Needed: the outer cover over the tail of a delivery cart, which also presents the operator's buttons. Take x from the chassis end plate's face, y from the centreline, z from the ground.

- Two flat 3 mm mounting pieces on the end plate are welded to the cover's back edge. Their outline runs through (y, z) = (±171, 150), (±204, 268) and (±166, 321).
- A socket tray, 200 mm wide inside, opens through the cover from z = 166 to 254.
- Stop button in a 22.3 mm hole at y = 0, z = 288. Its 36 mm head, whose rim is rounded by 4 mm, stands 25 mm proud and must stay behind the bumper's face at x = 55. Two push buttons in 22.2 mm holes at y = ±78.
- Above, at x = 22: the deck's skirt, lower edge z = 324, dropping to 312 within y = ±70.
- Below: a bumper step up to z = 140, and 148 within y = ±46.
- Pushes of 100 N; rain; 150 a year.

The buttons should face a standing person, yet stay behind the bumper. So the cover is creased at z = 268, where it stands 30 mm out from the end plate, and the face above leans back by 12°. The stop button's head then ends 1.7 mm behind the bumper's face. With the crease at 32 mm the face would lean back by 14°, but the head would end only 0.2 mm behind the bumper's face, which is less than folding and welding can stray. The crease ends at y = ±192.8, from where the cheeks flare out to the mounting pieces at ±204. The tray's designer is asked to end its walls at this lower face, 1.8 mm shorter at the top and 0.2 mm at the bottom than a crease at 32 mm would need.

It is 1.5 mm 5052-H32 sheet, laser cut and folded, which needs no tooling at 150 a year and does not rust where the coating chips. Two main faces and four cheeks make a shallow shell. The cheeks' meeting seams are welded and dressed before powder coating.

The top edge dips by 12 mm in the middle and follows the deck's skirt with a 3 mm gap. The bottom edge rises 7 mm there to clear the bumper step. The tray's opening is 200 x 89 mm, measured along the sloping face, with 3 mm corners.

The part in OpenSCAD (millimetres):

```openscad
// Tail cover. Here x runs from the cart's middle: the end plate's face lies at x = END_X = 450.

$fn = 96;

SKIN_T = 1.52;
PLATE_T = 3.04;
SEAM = 0.4;  // gap of a folded corner, which is welded shut and dressed
NOTCH_Y = [112, 70];  // the skirt's tongue, and the covers' notch that takes it
NOTCH_DROP = 12;
END_X = 450;
CREASE = [480, 192.8, 268];  // the crease keeps the stop button's head 1.7 behind the bumper's face
COVER_TOP = [469, 160, 321];
COVER_FOOT = [467, 165, 150];
COVER_FLARE = 0.42;
COVER_BACK = END_X + PLATE_T + 0.6;
FOOT_NOTCH_Y = [68, 46];
FOOT_NOTCH_RISE = 7;
POCKET_W = 200;
POCKET_Z = [166, 254];
BUTTON_Z = 288;
BUTTON_Y = 78;

BEND_STEPS = 12;
eps = 0.01;

function unit(v) = v / norm(v);

// A symmetric outline from the half that lies at a positive first coordinate.
function both_ways(half) =
    concat(half, [for (i = [len(half) - 1 : -1 : 0]) [-half[i].x, half[i].y]]);

// Outward normal of an outline that runs anticlockwise seen from outside.
function normal(ring) = unit(cross(ring[1] - ring[0], ring[2] - ring[1]));

// What a bend, with an inside radius of SKIN_T, takes from the facets on both its sides.
function bend_back(n1, n2) = 2 * SKIN_T * tan(acos(n1 * n2) / 2);

// What an open seam takes from the facets on both its sides.
function seam_back(n1, n2) = SKIN_T * tan(acos(n1 * n2) / 2) + SEAM / 2;

// The outline with each edge i moved inwards by back[i].
function inset(ring, n, back) = [
    for (i = [0 : len(ring) - 1])
        let (
            h = (i + len(ring) - 1) % len(ring),
            u = unit(ring[i] - ring[h]),
            v = unit(ring[(i + 1) % len(ring)] - ring[i]),
            p = ring[i] + cross(n, u) * back[h],
            q = ring[i] + cross(n, v) * back[i]
        )
        p + u * ((cross(q - p, v) * n) / (cross(u, v) * n))
];

// Where a corner of a cover's face comes to lie at its back.
function cover_back(corner) =
    [COVER_BACK, corner.y + COVER_FLARE * (corner.x - COVER_BACK), corner.z];

// The point of a cover's face, above or below its crease.
function on_cover(y, z) =
    let (end = z > CREASE.z ? COVER_TOP : COVER_FOOT)
    [CREASE.x + (end.x - CREASE.x) * (z - CREASE.z) / (end.z - CREASE.z), y, z];

// Puts the children's origin at o, their x along u and their z along n.
module place(o, u, n) {
    v = cross(n, u);
    multmatrix([
        [u.x, v.x, n.x, o.x],
        [u.y, v.y, n.y, o.y],
        [u.z, v.z, n.z, o.z],
        [0, 0, 0, 1]
    ])
        children();
}

// A flat piece of sheet below its outside outline.
module sheet(flat, n) {
    u = unit(flat[1] - flat[0]);
    v = cross(n, u);
    place(flat[0], u, n)
        translate([0, 0, -SKIN_T])
            linear_extrude(SKIN_T)
                polygon([for (p = flat) [(p - flat[0]) * u, (p - flat[0]) * v]]);
}

// The bend from one flat's edge to another's, as far as both reach, less the relief at the ends.
module bend(edge, n1, other, n2, relief = [0, 0]) {
    t = SKIN_T;
    way = unit(edge[1] - edge[0]);
    along = [for (p = other) (p - edge[0]) * way];
    start = max(min(along), relief[0]);
    end = min(max(along), norm(edge[1] - edge[0]) - relief[1]);
    turn = acos(n1 * n2);
    c = cos(turn);
    s = sin(turn);
    arc = [for (i = [0 : BEND_STEPS]) let (a = turn * i / BEND_STEPS) [cos(a), sin(a)]];

    place(edge[0] + way * start - n1 * 2 * t, n1, way)
        linear_extrude(end - start)
            polygon(concat(
                [[2 * t, -eps]],
                [for (p = arc) 2 * t * p],
                [[2 * t * c - eps * s, 2 * t * s + eps * c], [t * c - eps * s, t * s + eps * c]],
                [for (i = [BEND_STEPS : -1 : 0]) t * arc[i]],
                [[t, -eps]]
            ));
}

module make_nose_cover() {
    foot = COVER_FOOT.z;
    top = COVER_TOP.z;
    lower = [for (p = both_ways([
        [FOOT_NOTCH_Y[1], foot + FOOT_NOTCH_RISE],
        [FOOT_NOTCH_Y[0], foot],
        [COVER_FOOT.y, foot],
        [CREASE.y, CREASE.z]
    ])) on_cover(p.x, p.y)];
    upper = [for (p = both_ways([
        [CREASE.y, CREASE.z],
        [COVER_TOP.y, top],
        [NOTCH_Y[0], top],
        [NOTCH_Y[1], top - NOTCH_DROP]
    ])) on_cover(p.x, p.y)];
    low_cheek = [CREASE, COVER_FOOT, cover_back(COVER_FOOT), cover_back(CREASE)];
    high_cheek = [COVER_TOP, CREASE, cover_back(CREASE), cover_back(COVER_TOP)];

    n_lower = normal(lower);
    n_upper = normal(upper);
    n_low = normal(low_cheek);
    n_high = normal(high_cheek);

    crease = bend_back(n_lower, n_upper);
    low_side = bend_back(n_lower, n_low);
    high_side = bend_back(n_upper, n_high);
    seam = seam_back(n_low, n_high);

    lower_flat = inset(lower, n_lower, [0, 0, low_side, crease, low_side, 0, 0, 0]);
    upper_flat = inset(upper, n_upper, [high_side, 0, 0, 0, 0, 0, high_side, crease]);
    low_flat = inset(low_cheek, n_low, [low_side, 0, 0, seam]);
    high_flat = inset(high_cheek, n_high, [high_side, seam, 0, 0]);

    sheet(lower_flat, n_lower);
    sheet(upper_flat, n_upper);
    bend([lower_flat[3], lower_flat[4]], n_lower,
         [upper_flat[7], upper_flat[0]], n_upper, [SKIN_T, SKIN_T]);

    for (m = [0, 1])
        mirror([0, m, 0]) {
            sheet(low_flat, n_low);
            sheet(high_flat, n_high);
            bend([lower_flat[2], lower_flat[3]], n_lower,
                 [low_flat[0], low_flat[1]], n_low, [0, SKIN_T]);
            bend([upper_flat[0], upper_flat[1]], n_upper,
                 [high_flat[0], high_flat[1]], n_high);
        }
}

module pocket() {
    low = on_cover(0, POCKET_Z[0]);
    high = on_cover(0, POCKET_Z[1]);
    place((low + high) / 2, [0, 1, 0], unit(cross([0, 1, 0], high - low)))
        linear_extrude(4 * SKIN_T, center = true)
            offset(r = 3)
                square([POCKET_W - 6, norm(high - low) - 6], center = true);
}

// A hole in the tail cover's upper face.
module brow_hole(y, d) {
    place(on_cover(y, BUTTON_Z), [0, 1, 0],
          unit([COVER_TOP.z - CREASE.z, 0, CREASE.x - COVER_TOP.x]))
        translate([0, 0, -2 * SKIN_T])
            cylinder(d = d, h = 3 * SKIN_T);
}

difference() {
    make_nose_cover();
    pocket();
    brow_hole(0, 22.3);  // IEC 60947-5-1 panel hole
    for (y = [-BUTTON_Y, BUTTON_Y])
        brow_hole(y, 22.2);
}
```
